During a short circuit two parallel power cables drive each other apart, and could wrench at their lugs. They need a brace close to the terminals.

Conditions:
1. The cables run 30 mm apart and are up to 17 mm thick. They are threaded through at installation.
2. The brace stands 25 to 31 mm beyond the edges of two insulating barriers, each 3 mm thick, with outer faces 63 mm apart.
3. Each barrier has a groove in its outer face, 3.2 mm wide, 1 mm deep and 18.4 mm long, centred 6.5 mm back from the edge and level with the cables' axes.
4. At 17 kA peak the cables repel with 1.9 N per millimetre; count on 100 mm of cable.
5. It is pushed on without tools and stays on.

Yearly need: 9,000. Indoors, near live parts.

A plate with two holes holds the cables both together and apart. It is 63 × 28 × 3 mm, with 19 mm holes on 30 mm centres, and its middle stands 28 mm beyond the barriers. The 190 N fault force pulls on two strips of 4.5 × 3 mm beside a hole, 7 MPa, which is little for polycarbonate. The flame-retardant grade is injection-moulded.

Two legs, 18 mm wide, carry the plate. Each butts on a barrier's edge and grips it in a fork 8 mm deep. The outer jaw has a 0.6 mm barb with a square face, so it stays in the groove once pushed home.

That jaw needs length to bend. A slit runs 5 mm past the barrier's edge and doubles the free length from 5 to 10 mm. The strain while snapping on, 1.5ty/L² for a 2 mm jaw, falls from 7 % to 1.8 %. Without the slit the jaw could crack.

With sharp corners at the slit's end it still could, for they would lie just where the bent jaw is stretched most. Such a notch can treble the strain, to over 5 %, and polycarbonate stands about 4 % once. So the slit ends in a round hole of 0.55 mm radius, centred 5 mm past the barrier's edge. The hole is 0.05 mm wider than the slit on each side, so that no corner is left. At over a quarter of the jaw's thickness, this radius raises the strain by half at most. The jaw is 0.05 mm thinner there, which adds 5 %, and the strain comes to 2.8 %.

CAD program (CadQuery, mm):

```python
"""Cable spacer. Braces two cables against fault forces. Each leg butts on an outer barrier's edge and grips it in a fork, whose outer jaw is barbed."""

import math

import cadquery as cq

POLES, POLE_PITCH, BARRIER = 2, 30, 3
STACK = POLES * POLE_PITCH + BARRIER
DRAFT, ROOT_R = 0.6, 0.6  # degrees; the radius of the plate's four 28 mm edges
PLAY = 0.1
OVERHANG = 10
SPACER, SPACER_HOLE, SPACER_OFF = (STACK, 28, 3), 19, 38
SPACER_LEG, SPACER_JAW, SPACER_GRIP, SPACER_BARB, SPACER_SLIT = 18, 2, 8, (3, 0.6), (5, 1)  # barb and slit: length and height
SLIT_ROUND = 0.55  # radius of the hole that ends the slit, a little over half the slit's height, so that no corner is left

(wide, high, thick), (long, barb), (slit, gap) = SPACER, SPACER_BARB, SPACER_SLIT
plate, outer, inner, catch = SPACER_OFF - OVERHANG, wide / 2, wide / 2 - BARRIER, long - SPACER_GRIP
barbed = [(slit + 3 * SPACER_JAW, outer), (slit + SPACER_JAW, outer + SPACER_JAW), (-SPACER_GRIP, outer + SPACER_JAW), (-SPACER_GRIP, outer + 2 * PLAY),
          (catch - 1, outer - barb), (catch, outer - barb), (catch, outer), (slit, outer), (slit, outer - gap), (0, outer - gap)]
plain = [(0, inner), (catch, inner), (-SPACER_GRIP, inner - barb), (-SPACER_GRIP, inner - SPACER_JAW), (SPACER_JAW, inner - SPACER_JAW), (slit + SPACER_JAW, inner)]

# Apart from the slit's round end, the leg's upper half has rounded inside corners, its lower half sharp ones
profile = cq.Workplane("XY").polyline(
    [(plate, outer - ROOT_R), *barbed, *plain, (plate - 2 * thick, inner), (plate, inner - SPACER_JAW)]
).close()
root = profile.val()
tip = root.offset2D(-SPACER_LEG / 2 * math.tan(math.radians(DRAFT)), "intersection")[0]
lower = cq.Solid.makeLoft([root, tip.translate(cq.Vector(0, 0, -SPACER_LEG / 2))], True)
# The slit's round end, where the bent jaw is stretched most
slit_end = cq.Workplane("XY", origin=(slit, outer - gap / 2, 0)).circle(SLIT_ROUND).extrude(SPACER_LEG, both=True, taper=-DRAFT)
leg = profile.extrude(SPACER_LEG / 2, taper=DRAFT).union(cq.Workplane(obj=lower)).cut(slit_end)

web = (
    cq.Workplane("XY", origin=(plate, 0, 0))
    .placeSketch(cq.Sketch().rect(thick, wide).vertices().fillet(ROOT_R))
    .extrude(high / 2, both=True, taper=DRAFT)
)
holes = (
    cq.Workplane("YZ", origin=(plate - thick / 2, 0, 0))
    .rarray(POLE_PITCH, 1, POLES, 1)
    .circle(SPACER_HOLE / 2)
    .extrude(thick)
)

result = leg.union(leg.mirror("XZ")).union(web).cut(holes)
```
